One geared rotor of a folding toy quadcopter rides on this arm, which folds 110° anticlockwise, seen from above, on a post that tapers from Ø6.53 at 32.2 to Ø6.3 at 41.6 and stands 38 mm inboard of the rotor axis; heights are from the ground. At the post it lies between a shim at 32.5 and a lug face at 39.4, within radius 9.3, meets two stops above that face, each 12° wide and square to the open arm, and clicks past a sprung nub at radius 7.8, which reaches from 36.7 up to 38.05 and stands 217.5° anticlockwise from the open arm. It holds a gearbox, whose carrier stands on a central Ø3.4 stem and is notched at both sides, 1.5 to 2.6 outboard, for the pod's keys, with a 1.4 mm screw from below, a Ø8.5 motor 7.8 outboard that ends at 20.1 and sheds 1.2 W, a Ø27.8 cap at 45.5, a lens with a Ø5.1 spigot at 16, a guard's keys 7.4 to 9.4 off centre at 37 to 40 and its barbed prongs 4.6 to 6.4 off centre at 37.8 to 40, a soft foot below 9.6, and four covered leads; a hand may load the rotor end with 20 N, and 200,000 are needed yearly, distinguishable from opposite-hand ones.

Beam and pod are one ABS moulding, so no joint carries the 0.76 N m that 20 N makes at the hinge. The beam is 18 wide and 7 deep, hollow and open below, where the leads are laid in; two slotted ribs hold them and carry the cover.

A closed hub, whose bore tapers from Ø6.67 at the shim to Ø6.51 at the top, turns on the post with 0.15 of play, and two webs tie it to the nearer rib. Two keys on top meet the lug's stops, and two teeth pass the nub, one for each end of travel.

The pod's wall is about 0.9 mm. The lens window, lamp hole, air inlets and guard sockets all open outward, so a single slide forms them. The window's sill at 20 lies just under the motor and keeps it from dropping. Three slots under the beam let warm air out, and the middle one passes the leads. One pip marks this hand.

The part in CadQuery (millimetres):

```python
"""Arm A."""

import math
import cadquery as cq

DRAFT = 0.7  # ribs, bosses, arms, pods and guards
WALL, PLATE, RIB = 0.9, 1.0, 0.9  # the pod's wall and the beam's skin, the cap and the cover, and ribs
STOUT = 1.0
PILOT, CLEARANCE, BOSS = 1.1, 1.6, 3.1
LEAD_IN = 0.3
ARM_ANGLE, ARM_L, ARM_W = 37.5, 38, 18
FOLD = 110
ARM_BOTTOM, ARM_TOP = 32.2, 39.2
HUB_BACKING = 0.8
PIVOT_D, PIVOT_TOP, PIVOT_PLAY, KNUCKLE_D = 6.3, 41.6, 0.15, 8.5  # the lower lug's post, and the arm's hub that turns on it
SHIM_T = 0.3
WIRE_WAY = 4.2  # width of the pod's middle slot, which the leads and their plugs pass; the ribs' slots are 1.6 wider
KEY_R, KEY_HALF = (5.5, 7.4), 29  # two stop keys on the arm: radii, half their angle
FINGER_AT = 180 + ARM_ANGLE
NUB_R, TOOTH_R, DETENT_Z, DETENT_LAND = 7.78, 7.15, 36.7, 0.4  # the tips of the nub in its middle and of the arm's two teeth
DETENT_HOLD, DETENT_ENTRY = 45, 35  # their flanks, from the way they slide
COVER_SCREW = -22.5
COVER_RIBS = (-17, -28)
PIP_D = 1.2  # one pip marks arm A, two mark its mirror image, arm B
POD_R, POD_WAIST, POD_TOP, SOLE_R = 14, 31, 46.5, 5
POD_RIM = POD_TOP - PLATE  # the cap's seam
FOOT_H = 9.6  # the soft foot hides the pod's screw
POD_BORE_R, FOOT_SEAT_D, FOOT_SEAT_H = 13.08, 12.4, 2.2
LAMP_Z, LAMP_X, LAMP_TUBE = 16, 7.2, 5.1  # the lamp's plug passes the tube's hole
WINDOW_W, WINDOW_Z = 9.4, (20, 30.5)  # behind the lens; its lower edge keeps the motor from dropping
INLET_Y, INLET_Z = (3.4, 7), (33.8, 36.4)  # two, under the guard's root, either side of the motor
OUTLET_R, OUTLET_ARC, OUTLET_Z = 10.1, (19, 35), (22.4, 30)  # three slots under the arm, level with the motor's bare end
DECK = 40.1  # underside of the carrier's deck, and the motor's face
STEM_D = 3.4
GUARD_Z = (37, 40)
PRONG_BOTTOM = 37.8
CATCH = (2.8, 5.1)
BARB = 0.5
GUARD_KEY_Y = (7.4, 9.4)
GUARD_PLAY = 0.1
LEDGE_X = (1.6, 2.5)
SLOPE = math.tan(math.radians(DRAFT))


def polar(r, angle):
    return r * math.cos(math.radians(angle)), r * math.sin(math.radians(angle))


def drafted(section, height, draft):
    """Extrudes a closed outline up or down; it narrows on the way if draft is positive."""
    near = section.val()
    far = near.offset2D(-abs(height) * math.tan(math.radians(draft)), "intersection")[0]
    far = far.moved(cq.Location(cq.Vector(0, 0, height)))
    return cq.Workplane(obj=cq.Solid.makeLoft([near, far]))


def rib(x0, x1, y0, y1, root, tip, draft=DRAFT):
    """A drafted rib or pocket, with the sizes given at its tip."""
    length, width = abs(x1 - x0), abs(y1 - y0)
    growth = 2 * abs(root - tip) * math.tan(math.radians(draft))
    return (
        cq.Workplane(origin=((x0 + x1) / 2, (y0 + y1) / 2, tip))
        .rect(length, width)
        .workplane(offset=root - tip)
        .rect(length + growth, width + growth)
        .loft()
    )


def cone(r0, r1, z0, z1, x=0):
    """A cone of radius r0 at z0 and r1 at z1."""
    return cq.Workplane(obj=cq.Solid.makeCone(r0, r1, abs(z1 - z0), cq.Vector(x, 0, z0), cq.Vector(0, 0, z1 - z0)))


def boss(d, root, tip, x=0):
    """A drafted boss or cored hole, of diameter d at its tip."""
    return cone(d / 2 + abs(tip - root) * SLOPE, d / 2, root, tip, x)


def pin(d, z0, z1, x=0):
    """A straight pin or seat."""
    return cq.Workplane(origin=(x, 0, z0)).circle(d / 2).extrude(z1 - z0)


def seat(d, mouth, floor, lead=LEAD_IN, x=0):
    """A straight hole with a lead-in at its mouth."""
    depth = math.copysign(lead + 0.1, floor - mouth)
    return pin(d, mouth, floor, x).union(cone(d / 2 + lead, d / 2 - 0.1, mouth, mouth + depth, x))


def sector(r0, r1, a0, a1, z, x=0):
    """The outline of part of a ring."""
    middle = (a0 + a1) / 2
    return (
        cq.Workplane(origin=(x, 0, z))
        .moveTo(*polar(r0, a0))
        .lineTo(*polar(r1, a0))
        .threePointArc(polar(r1, middle), polar(r1, a1))
        .lineTo(*polar(r0, a1))
        .threePointArc(polar(r0, middle), polar(r0, a0))
        .close()
    )


def cone_r(z):
    return SOLE_R + (POD_R - (ARM_TOP - POD_WAIST) * SLOPE - SOLE_R) * z / POD_WAIST


def slant(rise, angle):
    """How far a flank at that angle runs while it rises so much."""
    return rise / math.tan(math.radians(angle))


def pod_room():
    waist = POD_BORE_R - (POD_RIM - POD_WAIST) * SLOPE
    floor = FOOT_H + WALL
    return (
        cq.Workplane("YZ")
        .polyline([(0, floor), (cone_r(floor) - WALL, floor), (waist, POD_WAIST - 0.3), (POD_BORE_R + SLOPE, POD_RIM + 1), (0, POD_RIM + 1)])
        .close()
        .revolve(360, (0, 0), (0, 1))
    )


def beam(hollow=False):
    """The arm's flat beam, widest at its top; or the wire channel under its skin."""
    r, top = (ARM_W / 2 - STOUT, ARM_TOP - WALL) if hollow else (ARM_W / 2, ARM_TOP)
    section = (
        cq.Workplane(origin=(0, 0, top))
        .moveTo(0, -r)
        .lineTo(0, r)
        .lineTo(-ARM_L, r)
        .threePointArc((-ARM_L - r, 0), (-ARM_L, -r))
        .close()
    )
    return drafted(section, ARM_BOTTOM - top - hollow, -DRAFT if hollow else DRAFT)


def pod_outlets():
    """Three slots let the motor's air out below the arm; the middle one runs on up into the channel, for the leads."""
    middle = rib(-POD_R - 1.5, 0, -WIRE_WAY / 2, WIRE_WAY / 2, LAMP_Z, ARM_TOP - WALL)
    outer = sector(OUTLET_R - 1, POD_R + 1.5, 180 + OUTLET_ARC[0], 180 + OUTLET_ARC[1], OUTLET_Z[1])
    outer = drafted(outer, LAMP_Z - OUTLET_Z[1], -DRAFT)
    return (
        middle.union(outer)
        .union(outer.mirror("XZ"))
        .cut(boss(2 * OUTLET_R - 0.1, ARM_TOP, LAMP_Z))
    )


def opening(y0, y1, z0, z1):
    """A square hole through the pod's front, from edge to edge."""
    return (
        cq.Workplane("YZ", origin=(LAMP_X - 2, 0, 0))
        .moveTo((y0 + y1) / 2, (z0 + z1) / 2)
        .rect(abs(y1 - y0), abs(z1 - z0))
        .extrude(POD_R)
    )


def pod_openings():
    """All that opens outward: the window behind the lens, the lamp's hole, the air inlets and the guard's stepped sockets."""
    front = cq.Workplane("YZ", origin=(LAMP_X - 2, 0, 0))
    window_axis = WINDOW_Z[1] - WINDOW_W / 2
    openings = (
        opening(-WINDOW_W / 2, WINDOW_W / 2, WINDOW_Z[0], window_axis)
        .union(front.moveTo(0, window_axis).circle(WINDOW_W / 2).extrude(POD_R))
        .union(cq.Workplane("YZ", origin=(LAMP_X - 2, 0, LAMP_Z)).circle(LAMP_TUBE / 2 + 0.05).extrude(POD_R))
    )
    for side in (-1, 1):
        inlet = opening(side * INLET_Y[0], side * INLET_Y[1], *INLET_Z).edges("|X").fillet(1)
        prong = opening(side * (CATCH[1] - BARB - GUARD_PLAY), side * GUARD_KEY_Y[1], PRONG_BOTTOM - GUARD_PLAY, GUARD_Z[1] + GUARD_PLAY)
        key = opening(side * (GUARD_KEY_Y[0] - GUARD_PLAY), side * (GUARD_KEY_Y[1] + GUARD_PLAY), GUARD_Z[0] - GUARD_PLAY, GUARD_Z[1] + GUARD_PLAY)
        openings = openings.union(inlet).union(prong.union(key))
    return openings


def tooth(way):
    """A detent tooth beside the nub, steep toward it; its root runs out in the arm's wall."""
    near = DETENT_LAND / 2 + slant(NUB_R - TOOTH_R, DETENT_HOLD) - 0.03
    far, rise = near + DETENT_LAND, ARM_W / 2 - TOOTH_R
    return (
        cq.Workplane(origin=(0, 0, DETENT_Z))
        .polyline([
            (TOOTH_R, way * near),
            (TOOTH_R, way * far),
            (TOOTH_R + rise, way * (far + slant(rise, DETENT_ENTRY))),
            (TOOTH_R + rise, way * (near - slant(rise, DETENT_HOLD))),
        ])
        .close()
        .extrude(ARM_TOP - WALL - DETENT_Z)
    )


COVER_TOP = ARM_BOTTOM + PLATE
CARRIER_KEY = POD_BORE_R - 1.6


def arm_body():
    """Arm A without its pip."""
    ceiling, floor = ARM_TOP - WALL, FOOT_H + WALL
    rim = POD_RIM - 0.1  # the carrier's stem seats first
    pod = (
        cq.Workplane("XZ")
        .polyline([(0, FOOT_H), (cone_r(FOOT_H), FOOT_H), (cone_r(POD_WAIST), POD_WAIST), (POD_R, ARM_TOP), (POD_R - (rim - ARM_TOP) * SLOPE, rim), (0, rim)])
        .close()
        .revolve(360, (0, 0), (0, 1))
    )

    arm = beam().cut(beam(hollow=True))
    for x in COVER_RIBS:  # slotted ribs hold the leads and carry the cover
        arm = arm.union(rib(x - RIB / 2, x + RIB / 2, WALL / 2 - ARM_W / 2, ARM_W / 2 - WALL / 2, ceiling, COVER_TOP))
        arm = arm.cut(rib(x - 1, x + 1, -WIRE_WAY / 2 - 0.8, WIRE_WAY / 2 + 0.8, COVER_TOP, ceiling))
    arm = arm.union(boss(BOSS, ceiling, COVER_TOP, COVER_SCREW))
    arm = arm.cut(seat(PILOT, COVER_TOP, ceiling, 0.2, COVER_SCREW))

    arm = arm.union(pod).cut(pod_room())
    # the outlets' sill
    fittings = drafted(sector(OUTLET_R - WALL, POD_R, 180 - 50, 180 + 50, OUTLET_Z[0]), LAMP_Z - OUTLET_Z[0], -DRAFT)
    for side in (-1, 1):  # a stepped rib: a ledge under the guard's key, a wall beside it, and a key for the carrier
        for y, top in ((GUARD_KEY_Y[0] + 0.8, GUARD_Z[0] - GUARD_PLAY), (GUARD_KEY_Y[1] + GUARD_PLAY, DECK - 0.1), (CARRIER_KEY + 0.2, DECK + WALL)):
            step = rib(*LEDGE_X, side * y, side * POD_R, FOOT_H, DECK + WALL, 0.55)
            below = cq.Workplane().rect(4 * POD_R, 4 * POD_R).extrude(top + 1e-3)
            fittings = fittings.union(step.intersect(below))
    arm = arm.union(fittings.intersect(pod)).cut(pod_outlets()).cut(pod_openings())
    arm = arm.union(pin(STEM_D + 0.2 + 2 * RIB, floor, floor + 1.2))  # centres the carrier's stem
    arm = arm.cut(seat(STEM_D + 0.2, floor + 1.2, floor))
    arm = arm.cut(pin(CLEARANCE, FOOT_H, floor))

    # the foot's spigot, with ribs that bite into the soft foot
    bites = (
        cq.Workplane(origin=(0, 0, FOOT_H - FOOT_SEAT_H + 2 * LEAD_IN))
        .polarArray(FOOT_SEAT_D / 2 - 0.3, 0, 360, 8)
        .circle(0.5)
        .extrude(FOOT_SEAT_H - 2 * LEAD_IN)
    )
    spigot = (
        pin(FOOT_SEAT_D, FOOT_H - FOOT_SEAT_H, FOOT_H)
        .faces("<Z")
        .chamfer(LEAD_IN)
        .union(bites)
        .cut(pin(FOOT_SEAT_D - 2 * WALL, FOOT_H - FOOT_SEAT_H, FOOT_H))
    )
    arm = arm.union(spigot)

    # The closed hub turns on the lug's post; two webs tie it to the first rib, and the leads drop out between them
    for side in (-1, 1):
        arm = arm.union(rib(-ARM_L, COVER_RIBS[1], side * (KNUCKLE_D / 2 - 0.1 - STOUT), side * (KNUCKLE_D / 2 - 0.1), ceiling, COVER_TOP))
    arm = arm.union(rib(-ARM_L, KNUCKLE_D / 2 + HUB_BACKING - ARM_L, STOUT - KNUCKLE_D / 2, KNUCKLE_D / 2 - STOUT, ceiling, COVER_TOP))
    hub_bottom = ARM_BOTTOM + SHIM_T
    arm = (
        arm.union(boss(KNUCKLE_D, ceiling, hub_bottom, -ARM_L))
        .cut(boss(PIVOT_D + PIVOT_PLAY, ARM_BOTTOM, PIVOT_TOP, -ARM_L))
        .cut(cone(PIVOT_D / 2 + 1.5 * LEAD_IN, PIVOT_D / 2, hub_bottom, hub_bottom + 1.5 * LEAD_IN, -ARM_L))
    )
    for middle in (-FOLD / 2, 180 - FOLD / 2):
        key = sector(*KEY_R, middle - KEY_HALF, middle + KEY_HALF, ARM_TOP, -ARM_L).extrude(PIVOT_TOP - ARM_TOP)
        arm = arm.union(key.faces(">Z").chamfer(0.5))
    for angle, way in ((FINGER_AT, -1), (FINGER_AT - FOLD, 1)):  # one tooth holds it open, the other folded
        detent = tooth(way).rotate((0, 0, 0), (0, 0, 1), angle).translate((-ARM_L, 0, 0))
        arm = arm.union(detent.intersect(pin(ARM_W - WALL, DETENT_Z, ceiling, -ARM_L)))
    return arm


def arm_pip():
    """On the cone, under the outlets."""
    return pin(PIP_D, LAMP_Z, LAMP_Z + 2.6, 0.1 - cone_r(LAMP_Z))


def make_arm_a():
    return arm_body().union(arm_pip())


result = make_arm_a()
```
